Dust falls between a crusher's main bearing cover and the wheel beside it. This part turns with the shaft at 275 rpm and closes the shaft's way through the cover, without rubbing.

Measured in mm from the cover's outer face, outboard positive:

- Shaft: 149.97 diameter, plain from the bearing to +35, then slightly tapered.
- Bearing's sleeve: ends at −26.5. It must not be pushed.
- Wheel hub: begins at +44.5. It is drawn up a taper, so nothing may stop it.
- Wheel's key: lies in the shaft from +66.5 to +266.5, its top 76.4 from the shaft's axis. It goes in after this part. When the wheel is drawn off, the key stays in its slot, and is lifted out before this part comes off.
- Cover: bore 182; two grooves 8 deep, 210 to 226 and 242 to 258 in diameter. Screw heads leave 390 diameter free.
- The cover's place varies with its gasket, so the gap is set when the part is fitted. The shaft then drifts 0.5 either way.
- It must slide off by hand, once the wheel is away.
- No outside load.
- 120 a year for 60 crushers.

The gap has to be set on the machine, so this ring slides on the shaft and is then locked. The bore is 150.1 mm, 0.13 over the shaft. Two M8 set screws, 90° apart, press it to one side. That moves it off centre by only 0.065 mm, against 1 mm of room beside its tongues. The wheel's key stands 76.4 mm from the axis and the bore's radius is 75.05, so the key must be out of the shaft before the ring slides on or off.

It is 65 mm long and ends 3 mm short of both the bearing's sleeve and the wheel's hub, so it hinders neither.

A 280 mm flange carries two tongues, 6 mm thick and 8 long. With the flange set 2 mm off the cover, their ends also have 2 mm, four times the shaft's drift. The flange reaches 11 mm past the outer groove and covers it. The screws sit outboard of the flange, where a key reaches them before the wheel is fitted.

With so little load, sand-cast iron serves, turned all over.

CAD program (FreeCAD, mm):

```python
"""Outer seal ring. Set to its cover by a feeler and held by two set screws, clear of both the bearing's sleeve and the wheel

z runs outboard from the ring's inner end; the cover's outer face is at z = 23.5.
Places along the shaft, such as HUB_IN, are counted from the crusher's middle."""

import FreeCAD as App
import Part
from FreeCAD import Vector

RUN_ON = 6  # the screw holes are cut so far past the shaft's surface, inside the open bore
RING_SCREW_D = 8
HOUSING_IN = 325
HOUSING_OUT = 525
HOUSING_X = (HOUSING_IN + HOUSING_OUT) / 2
NECK_D = 150
SLIP = 0.03
MAIN_BRG_W = 120
SLEEVE_L = 154
MAIN_BRG_IN = HOUSING_X - MAIN_BRG_W / 2
GASKET_T = 0.5
COVER_T = 20
SPIGOT_PLAY = 0.1
OUTER_SEAL_D = 180
SEAL_END_GAP = 2
TONGUE_W = 6
TONGUE_H = 8
TONGUE_STEP = 16
SEAL_FLANGE_T = 12
SEAL_FLANGE_W = 50
RING_GAP = 3
RING_SCREW_X = 572
RING_SCREW_ANGLES = (180, 270)
HUB_IN = 590
FRAME_COVER_OUT = HOUSING_OUT + GASKET_T + COVER_T
OUTER_SEAL_X = MAIN_BRG_IN + SLEEVE_L + RING_GAP
OUTER_SEAL = NECK_D + SPIGOT_PLAY, OUTER_SEAL_D, HUB_IN - RING_GAP - OUTER_SEAL_X, FRAME_COVER_OUT - OUTER_SEAL_X
RING_SCREW_REACH = (OUTER_SEAL_D - NECK_D + SLIP) / 2


def turn(*points):
    """Revolves a half section (radius, z) about z."""
    section = [Vector(r, 0, z) for r, z in points]
    face = Part.Face(Part.makePolygon(section + section[:1]))
    return face.revolve(Vector(0, 0, 0), Vector(0, 0, 1), 360)


def tongues(hub_d):
    """The inner radii of a labyrinth's two tongues."""
    return [hub_d / 2 + k * TONGUE_STEP for k in (1, 2)]


def bore_profile(d, length, lead_in):
    return [(d / 2 + lead_in, 0), (d / 2, lead_in), (d / 2, length)]


def seal_outside(hub_d, length, cover_face):
    hub, flange = hub_d / 2, cover_face + SEAL_END_GAP
    rim, tips, back = hub + SEAL_FLANGE_W, flange - TONGUE_H, flange + SEAL_FLANGE_T
    points = [(hub - 1, 0), (hub, 1), (hub, flange)]
    for r in tongues(hub_d):
        points += [(r, flange), (r, tips), (r + TONGUE_W, tips), (r + TONGUE_W, flange)]
    return points + [(rim, flange), (rim, back - 1), (rim - 1, back), (hub, back), (hub, length)]


def seal_ring(bore, hub_d, length, cover_face):
    """A sleeve whose flange carries the labyrinth's tongues"""
    return turn(*seal_outside(hub_d, length, cover_face), *reversed(bore_profile(bore, length, 1.5)))


ring = seal_ring(*OUTER_SEAL)
screw_hole = Part.makeCylinder(
    RING_SCREW_D / 2,
    RING_SCREW_REACH + RUN_ON,
    Vector(OUTER_SEAL_D / 2, 0, RING_SCREW_X - OUTER_SEAL_X),
    Vector(-1, 0, 0),
)
for angle in RING_SCREW_ANGLES:
    ring = ring.cut(screw_hole.rotated(Vector(0, 0, 0), Vector(0, 0, 1), angle))

result = ring
Part.show(result)
```
